A return spring in a small automaton runs level, 15.0 mm above the movement's upper plate, and its fixed end needs something to hang on. The plate is 1.6 mm brass with a 1.2 mm hole at that spot, a screen closes the space 16.8 mm above it, and the spring's loop, of 0.2 mm wire, pulls sideways with up to 1.1 N and has to stay on in any position of the box. Yearly need: 300.

The height makes this a slender cantilever: 1.1 × 15.0 = 16.5 N mm at the plate. Steel wire of 1.5 mm bends only about 0.02 mm under that. It comes straight and to size, so only the two ends need turning.

The lower end is reduced to 1.22 mm over 1.5 mm and presses into the 1.2 hole. The small shoulder that this leaves rests on the plate and fixes the height. The seat is the weakest section, at 16.5 / 0.178 = 93 MPa, well within free-cutting steel.

The upper part is 15.7 mm long. A neck 0.5 wide and 0.25 deep, centred 0.7 from the top, therefore lies at exactly 15.0 and holds the loop. The top ends 1.1 mm below the screen.

CAD program (CadQuery, mm):

```python
"""Cradle anchor. The seat's lower end lies on z = 0, and the plate's upper face at z = 1.5."""

import cadquery as cq

STANDARD_T = 1.5
CRADLE_ANCHOR_PIN = [(1.22, STANDARD_T), (1.5, 15.7)]
NECK_AT, NECK_W, NECK_DEEP = 0.7, 0.5, 0.25

(seat_d, seat_length), (d, length) = CRADLE_ANCHOR_PIN
total = seat_length + length
edge = 0.1

# a turned piece, with a lead-in at each end; the shoulder, of 0.14, stays square
pin = (
    cq.Workplane("XY")
    .circle(seat_d / 2)
    .extrude(seat_length)
    .faces(">Z")
    .workplane()
    .circle(d / 2)
    .extrude(length)
    .faces("<Z or >Z")
    .edges()
    .chamfer(edge)
)

neck = (
    cq.Workplane("XY", origin=(0, 0, total - NECK_AT - NECK_W / 2))
    .circle(d)
    .circle(d / 2 - NECK_DEEP)
    .extrude(NECK_W)
)

result = pin.cut(neck)
```
